Battery technicians press folded cell edges against this plate's flat top, at up to 250 °C. Origin at the underside's centre, z up, mm.
- Face at least 180 × 135, unbroken; even within 10 °C. Case 200 wide, console wall at y 82.5.
- Mass at most 6 kg.
- Three 8 × 140 cartridge heaters enter from the rear at x −61, 0, 61, and a 3 mm probe, 60 deep, at x 17; all at z 10. Screws from below at y 70.5 hold them. A seized heater must be removable.
- M6 shoulder screws, 11 mm of thread, at x ±30, y ±40, pull 70 N each.
- Thermal cut-out, 32 × 16.2, on M3 screws at x ±12, y −10. It hangs 26.5 below its seat and needs 10 of air above a cover at z −33.5.
- M4 earth screw at (−12, 12).
- 200 N hand load.
- 150 a year.

Brass C360 spreads heat more than twice as well as steel and, unlike heat-treated aluminium, has no temper to lose at 250 °C. It also cuts freely, which helps with three bores 141 mm long. These are gun-drilled in the solid before any other hole crosses them; then the block is milled all over.

The plate is 200 × 155 × 20 mm and weighs 5.0 kg. The thickness leaves 6 mm of brass above the heaters to even out the face, and 3 mm above the M6 drillings. Every hole is blind, so the face is unbroken.

Heaters and probe are held by M4 set screws near the rear edge. Across the end of each heater bore a slot, 12 × 6.35 mm and 12 mm deep, opens from below, so a lever can start a seized heater.

The cut-out sits in a pocket 4 mm deep. On the flat underside it would have only 7 mm of air; now it has 11 mm.

The model, in OpenSCAD:

```openscad
// Hot plate. Every hole is blind, so the working face stays whole.

$fn = 96;

WIDTH = 200;
PLATE_L = 155;
PLATE_T = 20;
CORNER_R = 0.5;
HEATER_X = 61;  // from the middle heater to each outer one
HEATER_D = 8;  // cartridge in an H7 bore, 8 W/cm2; it warms the plate from rear to front
HEATER_L = 140;
HEATER_BORE = HEATER_L + 1;
DRIFT_SLOT = [12, 6.35];  // across each bore's end, to lever out a seized heater
DRIFT_DEPTH = 12;
PROBE_X = 17;
PROBE_BORE = 3.2;
PROBE_DEPTH = 60;
SET_SCREW_Y = PLATE_L / 2 - 7;
CUTOUT_Y = -10;
CUTOUT_PITCH = 24;
PLATE_EARTH_AT = [-12, 12];
SEAT = [40, 20];  // the cut-out is let into the plate, to leave 11 below its receptacles
SEAT_R = 9;
SEAT_DEPTH = 4;
// thread, tap drill, thread depth, drilled depth
M3 = [3, 2.5, 7, 9];
M4 = [4, 3.3, 9, 12];
M6 = [6, 5, 13, 16];
DRILL_POINT = 140;
PLATE_SCREW_PITCH = [60, 80];

HEATERS_X = [-HEATER_X, 0, HEATER_X];
DRIFT_Y = PLATE_L / 2 - HEATER_BORE;
eps = 0.01;

module rounded_rectangle(size, r) {
    offset(r = r)
        square([size[0] - 2 * r, size[1] - 2 * r], center = true);
}

module drift_slot() {
    hull()
        for (side = [-1, 1])
            translate([0, side * (DRIFT_SLOT[0] - DRIFT_SLOT[1]) / 2])
                circle(d = DRIFT_SLOT[1]);
}

// A blind tapped hole with the drill's point, from z = 0 up.
module tapped(size) {
    r = size[0] / 2;
    core_r = size[1] / 2;
    thread = size[2];
    depth = size[3];
    rotate_extrude()
        polygon([
            [0, -eps],
            [r, -eps],
            [r, thread],
            [core_r, thread],
            [core_r, depth],
            [0, depth + core_r / tan(DRILL_POINT / 2)]
        ]);
}

// A bore from the rear edge towards the front, at half the plate's thickness.
module rear_bore(x, d, depth) {
    translate([x, PLATE_L / 2 + eps, PLATE_T / 2])
        rotate([90, 0, 0])
            cylinder(d = d, h = depth + eps);
}

difference() {
    linear_extrude(PLATE_T)
        rounded_rectangle([WIDTH, PLATE_L], CORNER_R);

    translate([0, CUTOUT_Y, -eps])
        linear_extrude(SEAT_DEPTH + eps)
            rounded_rectangle(SEAT, SEAT_R);

    for (x = HEATERS_X)
        translate([x, DRIFT_Y, -eps])
            linear_extrude(DRIFT_DEPTH + eps)
                drift_slot();

    // underside threads
    for (sx = [-1, 1], sy = [-1, 1])
        translate([sx * PLATE_SCREW_PITCH[0] / 2, sy * PLATE_SCREW_PITCH[1] / 2, 0])
            tapped(M6);
    for (x = concat(HEATERS_X, [PROBE_X]))
        translate([x, SET_SCREW_Y, 0])
            tapped(M4);
    translate(concat(PLATE_EARTH_AT, [0]))
        tapped(M4);
    for (side = [-1, 1])
        translate([side * CUTOUT_PITCH / 2, CUTOUT_Y, SEAT_DEPTH])
            tapped(M3);

    rear_bore(PROBE_X, PROBE_BORE, PROBE_DEPTH + 1);
    for (x = HEATERS_X)
        rear_bore(x, HEATER_D, HEATER_BORE);
}
```
